We need the wall that closes each long side of a rescue drone's body, 300 a year. It stands between two horizontal plates, each 3 mm thick, whose inner faces are 50 mm apart. Each plate has five round-ended slots, 27.4 × 3.2 mm, centred at 0, ±90 and ±180 mm along the wall. The plates' edge is 424 mm long there, measured to its corners before rounding.

Past the last slots the plates are bolted to the arm clamps and may sit a few tenths of a millimetre closer together. The wall mustn't hold them apart there. It carries no flight load, only rotor wash and the push of a hand. Leads at up to 60 V run inside, so it mustn't conduct. It sees rain. It is also a large flat face that people look at, and shouldn't be blank.

The wall has to insulate, stay flat and drop into slots without screws. Phenolic laminate 3 mm thick does that and routes cleanly from sheet. But sheet sold as 3 mm can measure up to about 3.3 mm, and then its tabs don't enter the 3.2 mm slots. So the order limits the thickness to 3.1 mm, which leaves a tab at least 0.1 mm of play in its slot. Each sheet is gauged before it is routed, and one that measures more goes back.

Five tabs, 24 mm wide, enter each plate. A slot's straight part is 24.2 mm long, so a tab has 0.1 mm at each side, and 1 mm chamfers lead it in. A router can't cut a sharp inner corner, so a relief of 1.6 mm radius beside each tab lets the edge seat fully on the plate.

The body is 420 mm long and 50 mm high between the outer tabs. Beyond them it drops by 0.4 mm at each edge, which leaves the plates free to follow the clamps.

Two zigzag grooves, 3 mm wide and 1.2 mm deep, cross on the outer face in seven bays. They give the face its pattern and still leave 1.8 mm of laminate, so the wall stays closed.

The part in CadQuery (millimetres):

```python
"""Side wall."""

import math

import cadquery as cq

PLATE_T = 3
BODY_GAP = 50
WALL_T = 3  # nominal; order the sheet at 3.1 at most and gauge it before routing, as the plates' slots are 3.2 wide
SIDE_WALL_L = 420
SIDE_CROSSES = 7
GROOVE_W, GROOVE_D, GROOVE_MARGIN = 3, 1.2, 4
TAB_L = 24
TAB_CHAMFER = 1
TAB_RELIEF = 1.6
END_RELIEF = 0.4  # beyond its last tab a wall leaves the plates free to follow the root clamps
SIDE_TABS = (-180, -90, 0, 90, 180)


def lattice(length, crosses):
    """The ends of each groove of a wall's lattice."""
    step, high = (length - 2 * GROOVE_MARGIN) / crosses, BODY_GAP / 2 - GROOVE_MARGIN
    xs = [GROOVE_MARGIN - length / 2 + k * step for k in range(crosses + 1)]
    return [[(x, way * high * (-1) ** k) for k, x in enumerate(xs)] for way in (1, -1)]


def tabbed(length, height, tabs, tab):
    """A panel that stands between two plates, with chamfered tabs into both."""
    outline = (
        cq.Sketch()
        .push([(x, 0) for x in tabs])
        .rect(tab, height + 2 * PLATE_T)
        .reset()
        .vertices()
        .chamfer(TAB_CHAMFER)
        .reset()
        .rect(2 * max(tabs), height)
        .rect(length, height - 2 * END_RELIEF)
        .clean()
    )
    # Reliefs let the cutter out beside each tab
    return (
        outline.push([(x + sx * (tab / 2 + TAB_RELIEF), sy * height / 2) for x in tabs for sx in (1, -1) for sy in (1, -1)])
        .circle(TAB_RELIEF, mode="s")
        .reset()
        .clean()
    )


length = SIDE_WALL_L
tabs = SIDE_TABS
crosses = SIDE_CROSSES

panel = cq.Workplane("XY").placeSketch(tabbed(length, BODY_GAP, tabs, TAB_L)).extrude(-WALL_T)
for line in lattice(length, crosses):
    for a, b in zip(line, line[1:]):
        dx, dy = b[0] - a[0], b[1] - a[1]
        groove = (
            cq.Workplane("XY")
            .center((a[0] + b[0]) / 2, 0)
            .slot2D(math.hypot(dx, dy) + GROOVE_W, GROOVE_W, math.degrees(math.atan2(dy, dx)))
            .extrude(-GROOVE_D)
        )
        panel = panel.cut(groove)

result = panel
```
